- Purpose: runs along a pipetting arm and carries the vertical axis and a head with a handle.
- Datum: axis of a drive shaft along y; x up, z front, y 0 at the face toward the column.
- On that axis: two bearings, 17 x 23 x 4, at y 1 and y 19, with a belt pulley between. The belt's idler is 175 mm above, on an 8 mm axle. This axle is an eccentric that tensions the belt: its 16 mm head turns in the wall toward the column, centred 0.75 mm behind the idler's axis, and an M3 screw through the far wall holds it.
- Travel guide: block 27 mm wide, centre x 54, y 30, face at z -4, M3 on 20 x 20.
- Travel belt: 6 mm wide, at x 78, z -6.4, to be clamped.
- Vertical rail: 9 x 176 mm, centre x 87, y 25, back at z 13.5, M3 screws 160 mm apart.
- Head: arm 16 mm deep on top at x 195, M3 at y 12 and 32.
- Frame behind at z -17.
- Load: 100 N to the rear, at x 276, y -47.
- Need: 300 a year.

Two bearing seats, two guide seats and an idler must agree, so the carriage is one milling in 6061, tumbled and anodised. It is 217 mm high and 29.5 mm deep, which leaves 2 mm to the frame.

Pulley and belt run in a pocket behind a 5 mm wall. Both 23 mm bearing seats are bored in line through the two walls. Each guide lies against a shoulder that squares it.

The hand's load must come down from the head to the travel block. A spine, 11 x 15 mm, runs behind the vertical rail, and a rib ties it to the wall. The weakest section is beside the belt clamp, where floor and wall alone carry 100 N x 198 mm: about 36 MPa in bending, with some twist on top.

On top, two lips 2 mm high hold the head's arm against twist. The top wall is 4.5 mm thick, enough for M3 threads above the running belt.

CAD program (CadQuery, mm):

```python
"""Carriage."""

import math
import cadquery as cq

X, Y, Z = cq.Vector(1, 0, 0), cq.Vector(0, 1, 0), cq.Vector(0, 0, 1)
LEAD_IN = 0.3  # chamfer of seats, reamed holes and shaft ends
BOND, PRESS = 0.02, 0.02  # play of a bearing that is set in retaining compound; what a dowel's hole is reamed under size
PITCH = {3: 0.5}
CLEAR = {2.5: 2.9, 3: 3.4}  # ISO 273 medium
SINK_D = 6


def bores(kind, d, depth, way, *points):
    """Holes of one kind: clear, sink, tap, tap through, ream or seat."""
    return [(kind, cq.Vector(p), way, d, depth) for p in points]


DRIVE_Z = 52  # plane of both motors' axes, the spline and all pulleys
SPLINE_X = 63
REACH_RAIL_X, REACH_RAIL_Z = 117, 61  # z: the rail's mounting face, which looks to the front
REACH_BELT_X = 141
LIFT_SPAN = 175
B6703 = (17, 23, 4)
GUIDE_12_BLOCK_W, GUIDE_12_HEIGHT, GUIDE_12_ALONG, GUIDE_12_ACROSS = 27, 13, 20, 20  # the long block bears 38 N m of roll, 36 of pitch or yaw
GUIDE_9_W, GUIDE_9_PITCH = 9, 20
LIFT_RAIL_HOLES = 9
COLUMN_H = 158
COLUMN_W = 34
BELT_WAY = [((90, 149), (0, 10), (24, 76)), ((90, 149), (0, 29), (24, REACH_RAIL_Z)), ((103, 149), (0, COLUMN_W), (38, REACH_RAIL_Z))]
REACH_SENSOR_X = 119
SENSOR_EAR = 8
AXLE_HEAD = 16
AXLE_THROW = 0.75
BUMPER_H = 2.2
BUMPER_OUT = 1
BUMPER_RECESS = 8.5
CARRIAGE_AT = cq.Vector(SPLINE_X, COLUMN_W + BUMPER_OUT, DRIVE_Z)
CAR_X, CAR_Z, CAR_W, CAR_WALL, CAR_FAR = (-20, 195), (-15, 14.5), 30, 5, 19
CAR_POCKET_X, CAR_POCKET_R = (-14.5, 190.5), 3.2
CAR_LOWER_END, CAR_UPPER_START, CAR_STEP = 16, 160, (-14, 23)
CAR_LEDGE_X, CAR_LEDGE_W = 176, 38
LIFT_RAIL_Y = 25
LIFT_RAIL_X = 87
LIFT_RAIL_Z = 13.5
SEAT_X, SEAT_END, SEAT_BACK, SEAT_SHOULDER = (30, 88), 44, -9.5, 1
SPINE_TOP, SPINE_RIB_END = 0, 108  # behind the lift rail a spine, tied to the wall by a rib, carries the head's load to the block
CAR_LIP, CAR_LIP_PLAY = 2, 0.03  # the head arm lies between two lips, which take its twist
BLOCK_AT = cq.Vector(REACH_RAIL_X - SPLINE_X, 30, REACH_RAIL_Z - GUIDE_12_HEIGHT - DRIVE_Z)
REACH_CLAMP_AT = cq.Vector(REACH_BELT_X - SPLINE_X, 31, -6.75)
BLOCK_SINK = 3.5
BUMPER_BORES = [  # the first meets the column's top, near the carriage's centre of mass; the second, in the end of the block's shoulder, meets the end plate
    *bores("sink", BUMPER_RECESS, BUMPER_H - BUMPER_OUT, Y, ((BELT_WAY[-1][0][1] + COLUMN_H) / 2 - SPLINE_X, 0, 0)),
    *bores("sink", BUMPER_RECESS, BUMPER_H - BUMPER_OUT, -Y, ((SEAT_X[0] + BLOCK_AT.x - GUIDE_12_BLOCK_W / 2) / 2, SEAT_END, (SEAT_BACK + SEAT_SHOULDER) / 2)),
]
AXLE_SCREW_SEAT = 26
CAR_WINDOWS, CAR_WINDOW_R = [((22, 40), (-7, 7)), ((46, 62), (-1, 11)), ((73, 83), (-8.5, 8.5)), ((110, 153), (-8, 8))], 3.2
STOP_X = (14, 162)
STOP_Z = 10
STOP_PIN = 2.5
FLAG_BASE = (8, 10)
FLAG_HOLES = [(-5, 2.5), (-5, 7.5)]
REACH_FLAG_AT = cq.Vector(REACH_SENSOR_X - SPLINE_X, SEAT_END - FLAG_BASE[1], SEAT_BACK)
LIFT_SENSOR_AT = cq.Vector(183, 31.5, LIFT_RAIL_Z)
REACH_CLAMP_PITCH = 12
ARM_SCREWS_Y, ARM_SCREW_Z = (47, 67), 2
CHAIN_BRACKET_SCREWS = [(165, 25), (179, 25)]
BLOCK_SCREWS = [(BLOCK_AT.x + i * GUIDE_12_ACROSS / 2, BLOCK_AT.y + k * GUIDE_12_ALONG / 2, SEAT_BACK) for i in (-1, 1) for k in (-1, 1)]
REACH_CLAMP_SCREWS = [(REACH_CLAMP_AT.x + i * REACH_CLAMP_PITCH / 2, REACH_CLAMP_AT.y, SEAT_BACK) for i in (-1, 1)]
LIFT_RAIL_SCREWS = [(LIFT_RAIL_X + i * (LIFT_RAIL_HOLES - 1) * GUIDE_9_PITCH / 2, LIFT_RAIL_Y, LIFT_RAIL_Z) for i in (-1, 1)]
CARRIAGE_BORES = [
    *BUMPER_BORES,
    *bores("seat", B6703[1] + BOND, CAR_FAR + B6703[2], Y, (0, 0, 0)),  # through both walls, in line
    *bores("clear", 20.5, CAR_W - CAR_FAR, Y, (0, CAR_FAR, 0)),
    *bores("seat", AXLE_HEAD, CAR_WALL + 0.5, Y, (LIFT_SPAN, 0, -AXLE_THROW)),
    *bores("clear", CLEAR[3], AXLE_SCREW_SEAT - CAR_FAR, -Y, (LIFT_SPAN, AXLE_SCREW_SEAT, -AXLE_THROW)),
    *bores("sink", SINK_D, CAR_LEDGE_W - AXLE_SCREW_SEAT, -Y, (LIFT_SPAN, CAR_LEDGE_W, -AXLE_THROW)),
    *bores("ream", STOP_PIN - PRESS, CAR_WALL, Y, *[(x, 0, STOP_Z) for x in STOP_X]),
    *bores("tap through", 3, CAR_WALL, Y, (LIFT_SPAN - 16, 0, -3)),
    *bores("tap", 3, 4, Y, (LIFT_SPAN + 16, 0, -3)),
    *bores("clear", CLEAR[3], BLOCK_AT.z - SEAT_BACK, Z, *BLOCK_SCREWS),
    *bores("sink", SINK_D, BLOCK_SINK, Z, *BLOCK_SCREWS),
    *bores("clear", CLEAR[2.5], REACH_CLAMP_AT.z - SEAT_BACK, Z, *REACH_CLAMP_SCREWS),
    *bores("tap through", 2, BLOCK_AT.z - SEAT_BACK, Z, *[REACH_FLAG_AT + cq.Vector(x, y, 0) for x, y in FLAG_HOLES]),
    *bores("tap through", 3, 9, -Z, LIFT_RAIL_SCREWS[0]),
    *bores("tap", 3, 5.8, -Z, LIFT_RAIL_SCREWS[1]),
    *bores("tap", 3, 5.5, -Z, LIFT_SENSOR_AT + X * SENSOR_EAR),
    *bores("tap through", 3, CAR_X[1] - CAR_POCKET_X[1], -X, (CAR_X[1], ARM_SCREWS_Y[0] - CARRIAGE_AT.y, ARM_SCREW_Z)),
    *bores("tap", 3, 7, -X, (CAR_X[1], ARM_SCREWS_Y[1] - CARRIAGE_AT.y, ARM_SCREW_Z)),
    *bores("tap", 3, 4.5, Z, *[(x, y, CAR_Z[0]) for x, y in CHAIN_BRACKET_SCREWS]),
]
ARM_Z = (-6, 10)


def span(x, y, z):
    """A box between limits."""
    return cq.Workplane("XY").box(x[1] - x[0], y[1] - y[0], z[1] - z[0], centered=False).translate((x[0], y[0], z[0]))


def rod(at, way, d, length):
    """A cylinder from a point along a direction."""
    return cq.Workplane(obj=cq.Solid.makeCylinder(d / 2, length, at, way))


def taper(at, way, d, d_end, length):
    """A cone from a point along a direction."""
    return cq.Workplane(obj=cq.Solid.makeCone(d / 2, d_end / 2, length, at, way))


def cove(corner, ways, z, r):
    """The round that an end mill leaves in an upright inside corner, which opens along these ways of x and y."""
    x, y = (c + way * r for c, way in zip(corner, ways))
    middle = (x - ways[0] * r * math.sqrt(0.5), y - ways[1] * r * math.sqrt(0.5))
    return (
        cq.Workplane("XY", origin=(0, 0, z[0]))
        .moveTo(*corner)
        .lineTo(x, corner[1])
        .threePointArc(middle, (corner[0], y))
        .close()
        .extrude(z[1] - z[0])
    )


def tap_drill(d):
    return round((d - PITCH[d]) * 20) / 20


def drill(body, listed):
    """Cuts a piece's holes. Blind ones end in the point of a 140 degree drill."""
    point = math.tan(math.radians(20)) / 2
    for kind, at, way, d, depth in listed:
        body = body.cut(rod(at, way, d, depth))
        if kind == "tap":
            pilot_d, pilot_depth = tap_drill(d), depth + 2 * PITCH[d]
            body = body.cut(rod(at, way, pilot_d, pilot_depth))
            body = body.cut(taper(at + way * pilot_depth, way, pilot_d, 0, pilot_d * point))
        if kind in ("seat", "ream"):
            body = body.cut(taper(at, way, d + 2 * LEAD_IN, d, LEAD_IN))
    return body


plan = [(CAR_X[0], 0), (CAR_X[1], 0), (CAR_X[1], CAR_LEDGE_W), (CAR_LEDGE_X, CAR_LEDGE_W), (CAR_LEDGE_X - CAR_LEDGE_W + CAR_W, CAR_W), (CAR_STEP[0], CAR_W), CAR_STEP, (CAR_X[0], CAR_STEP[1])]
inside_corners = [cq.selectors.NearestToPointSelector((*p, sum(CAR_Z) / 2)) for p in (plan[4], CAR_STEP)]
carriage = (
    cq.Workplane("XY", origin=(0, 0, CAR_Z[0]))
    .polyline(plan)
    .close()
    .extrude(CAR_Z[1] - CAR_Z[0])
    .edges(inside_corners[0] + inside_corners[1])
    .fillet(CAR_POCKET_R)
    .cut(span(CAR_POCKET_X, (CAR_WALL, CAR_FAR), CAR_Z).edges("|Z").fillet(CAR_POCKET_R))
    .cut(span((CAR_LOWER_END, CAR_UPPER_START), (CAR_WALL, CAR_W), CAR_Z))
    .union(span((CAR_X[1], CAR_X[1] + CAR_LIP), (0, CAR_LEDGE_W), CAR_Z))
    .cut(span((CAR_X[1], CAR_X[1] + CAR_LIP), (0, CAR_LEDGE_W), (ARM_Z[0] - CAR_LIP_PLAY, ARM_Z[1] + CAR_LIP_PLAY)))
)

# the lift rail's seat and reference shoulder
carriage = carriage.cut(span((CAR_X[0], CAR_X[1] + CAR_LIP), (LIFT_RAIL_Y - GUIDE_9_W / 2, CAR_LEDGE_W), (LIFT_RAIL_Z, CAR_Z[1])))

# seat of the reach block, with its reference shoulder and the belt clamp's floor
carriage = (
    carriage
    .union(span(SEAT_X, (CAR_WALL, SEAT_END), (SEAT_BACK, REACH_CLAMP_AT.z)))
    .union(span((SEAT_X[0], BLOCK_AT.x + GUIDE_12_BLOCK_W / 2), (CAR_WALL, SEAT_END), (SEAT_BACK, BLOCK_AT.z)))
    .union(span((SEAT_X[0], BLOCK_AT.x - GUIDE_12_BLOCK_W / 2), (CAR_FAR, SEAT_END), (SEAT_BACK, SEAT_SHOULDER)))
    .union(span((SEAT_X[1], CAR_UPPER_START), (CAR_FAR, CAR_W), (CAR_Z[0], SPINE_TOP)))
    .union(span((SEAT_X[1], SPINE_RIB_END), (CAR_WALL, CAR_FAR), (SEAT_BACK, SPINE_TOP)))
)
for corner, ways, top in (
    ((SPINE_RIB_END, CAR_WALL), (1, 1), SPINE_TOP),
    ((SPINE_RIB_END, CAR_FAR), (1, -1), SPINE_TOP),
    ((SEAT_X[1], CAR_WALL), (-1, 1), SPINE_TOP),
    ((SEAT_X[1], CAR_W), (1, 1), REACH_CLAMP_AT.z),
    ((BLOCK_AT.x + GUIDE_12_BLOCK_W / 2, CAR_WALL), (1, 1), BLOCK_AT.z),
):
    carriage = carriage.union(cove(corner, ways, (SEAT_BACK, top), CAR_POCKET_R))

for x, z in CAR_WINDOWS:
    carriage = carriage.cut(span(x, (0, CAR_WALL), z).edges("|Y").fillet(CAR_WINDOW_R))

result = drill(carriage, CARRIAGE_BORES)
```
